The last rotating part of a robot arm carries a 40 kg tool whose centre of mass is up to 170 mm out, and turns it with up to 220 N m. Tools mount to ISO 9409-1 with a 100 mm bolt circle: six M10 (not the standard's M8), a 63 mm recess and an 8 mm dowel at 50 mm radius. Behind that face come the housing's nose at 23 mm, a 55×75×8 lip seal at 23 to 31, tapered roller bearings 45×75×20 at 33 to 53 and 20×42×15 at 175 to 190, and between them a mitre gear with a 25 mm bore at 80 to 114 that has an 8 mm cross pin at 89; the face is often wet, and 1,000 are made a year.

Flange and spindle are one turned piece of 42CrMo4, so no joint lies between the tool and the bearings.

- The flange is 125 mm across and 20 mm thick. It clears the housing's nose by 3 mm and gives the M10 threads their full depth.
- Diameters fall toward the rear: 55 for the seal, 45 for the front bearing, 25 for the gear and 20 for the rear bearing. Everything slides on from one end.
- At 220 N m the 25 mm seat, less its 8 mm cross hole, twists to 220,000 / (π × 25³ / 16 − 8 × 25² / 6) = 98 MPa. The pin shears in two places at 220 / 0.025 = 8.8 kN each, or 175 MPa.
- The last shoulder is at 174 mm, which leaves 1 mm for a shim in front of the rear bearing.
- The shaft ends at 189.5 mm, just inside that bearing. An M8 screw in its end can then pull the pair into preload.
- Nickel plating protects the wet face.

The model, in FreeCAD:

```python
"""Tool flange."""

import math
import FreeCAD as App
import Part
from FreeCAD import Vector


def ring(diameter, count):
    """Spots evenly spaced on a circle."""
    return [polar(diameter / 2, 360 * k / count) for k in range(count)]


def polar(radius, angle):
    return (radius * math.cos(math.radians(angle)), radius * math.sin(math.radians(angle)))


FLANGE_OUT = 135
LEAD_IN = 0.5
SNUG = 0.02
PITCH = {8: 1.25}
SEAL_6 = (55, 75, 8)
FLANGE_SHAFT = [(125, 20), (SEAL_6[0], 13), (45 + SNUG, 20), (36, 27), (25, 34), (24, 60), (20, 15.5)]
FLANGE_RECESS = (63, 8)


def revolved(corners):
    """Corners (radius, z) turned about z."""
    points = [Vector(r, 0, z) for r, z in corners]
    face = Part.Face(Part.makePolygon(points + points[:1]))
    return face.revolve(Vector(0, 0, 0), Vector(0, 0, 1), 360)


def contour(steps):
    """(diameter, z) along a round piece's steps, with a lead-in on each standing edge."""
    points, z = [], 0
    for k, (d, length) in enumerate(steps):
        before = steps[k - 1][0] if k else 0
        after = steps[k + 1][0] if k + 1 < len(steps) else 0
        first, last = (d - other > 3 * LEAD_IN for other in (before, after))
        points += [(d - 2 * LEAD_IN, z), (d, z + LEAD_IN)] if first else [(d, z)]
        z += length
        points += [(d, z - LEAD_IN), (d - 2 * LEAD_IN, z)] if last else [(d, z)]
    return points


def turned():
    outer = contour(FLANGE_SHAFT)
    d, depth = FLANGE_RECESS
    inner = [(d + 2 * LEAD_IN, 0), (d, LEAD_IN), (d, depth), (0, depth)]
    axis = [(0, outer[-1][1])]
    return revolved([(d / 2, z) for d, z in outer + axis + inner[::-1]])


TOOL_SCREWS = [Part.makeCylinder(10 / 2, 20 + 1, Vector(x, y, 0)) for x, y in ring(100, 6)]
TOOL_DOWEL = Part.makeCylinder(8 / 2, 10, Vector(0, 50, 0))
FLANGE_END_SCREW = [
    Part.makeCylinder(8 / 2 - PITCH[8] / 2, 25 + 3 * PITCH[8], Vector(0, 0, 189.5), Vector(0, 0, -1)),
    Part.makeCylinder(8 / 2, 25, Vector(0, 0, 189.5), Vector(0, 0, -1)),
]
FLANGE_PIN = Part.makeCylinder(8 / 2, 25 + 2, Vector(12.5 + 1, 0, FLANGE_OUT - 46), Vector(-1, 0, 0))

result = turned()
for hole in TOOL_SCREWS + [TOOL_DOWEL] + FLANGE_END_SCREW + [FLANGE_PIN]:
    result = result.cut(hole)
Part.show(result)
```
